A small servo opens the lid of a cup holder on a rover. This part holds the servo on top of a square post. Heights are from the post's top, and sideways distances from its axis toward the lid's hub.

- Post: 18 × 18 mm, with two M3 threads in its top, 4.5 mm ahead of and behind the axis.
- Servo: output face 35 × 15 mm, standing upright at 10 mm sideways; the body lies on the post's side of it.
- Servo shaft: 5 mm, 33 mm up, pointing sideways.
- Servo threads: M2.5, 6.5 mm above and 22 mm below the shaft.
- The servo's lower end is 7 mm above the post.
- The lid's hub turns from 16 mm sideways outward; screw heads must stay clear of it.
- Servo torque: 2.7 N m at stall.
- Outdoors, dusty. Two needed yearly.

A foot on the post and an upright against the servo make an L, so I saw 18 mm off a 50 × 25 × 3 mm 6063 angle, trim its legs to 45 and 22 mm, and drill it. No bending is needed, and the width matches the post.

There are 6 mm between the servo's face and the lid's hub. A 3 mm wall and 1.4 mm button heads leave 1.6 mm free. At stall the upright's root sees 6 × 2,700 / (3 × 18²) = 17 MPa, so 3 mm is ample.

The upright is 45 mm tall and covers the servo's whole face. It has a 6 mm hole for the shaft and two 2.9 mm holes, at 39.5 and 11 mm. The foot is 22 mm long and ends flush with the post's far side. Its two M3 screws are countersunk, so nothing stands up under the servo.

The part in build123d (millimetres):

```python
"""Lid bracket. Foot along x, upright along y, width along z.

y is the height above the post's top. x = 0 is the upright's outer face, 13 mm sideways
from the post's axis, and x runs from there back over the post.
"""

from build123d import *

CLEAR = {2.5: 2.9, 3: 3.4, 4: 4.5, 5: 5.5, 6: 6.6, 8: 9}
SUNK_HEAD = 2.24  # ISO 10642: head over thread diameter
MAST = 18
MAST_AT = (413, 155)
LID_BRACKET = (22, 45, 3)
LID_AXIS = 33
MINI_SCREWS = (-6.5, 22)
MINI_SHAFT = 5
DOWN = (0, 0, -1)
BASE = (Align.CENTER, Align.CENTER, Align.MIN)


def drill(points, d, depth, along=DOWN):
    with Locations(*[Plane(p, z_dir=along).location for p in points]):
        Cylinder(d / 2, depth, align=BASE, mode=Mode.SUBTRACT)


def countersink(points, m, depth, along=DOWN):
    drill(points, CLEAR[m], depth, along)
    with Locations(*[Plane(p, z_dir=along).location for p in points]):
        Cone(SUNK_HEAD * m / 2, m / 2, (SUNK_HEAD - 1) * m / 2, align=BASE, mode=Mode.SUBTRACT)


def angle_bar(w, h, wall, length):
    with BuildSketch() as section:
        Polygon((0, 0), (w, 0), (w, wall), (wall, wall), (wall, h), (0, h), align=None)
    extrude(section.sketch, length)


MAST_SCREWS = (-4.5, 4.5)
LID_BRACKET_Y = MAST_AT[1] + MAST / 2 + 4

w, h, t = LID_BRACKET
with BuildPart() as bracket:
    angle_bar(w, h, t, MAST)
    countersink([(LID_BRACKET_Y - MAST_AT[1], t, MAST / 2 + x) for x in MAST_SCREWS], 3, t, (0, -1, 0))
    drill([(0, LID_AXIS, MAST / 2)], MINI_SHAFT + 1, t, (1, 0, 0))
    drill([(0, LID_AXIS - x, MAST / 2) for x in MINI_SCREWS], CLEAR[2.5], t, (1, 0, 0))

result = bracket.part
```
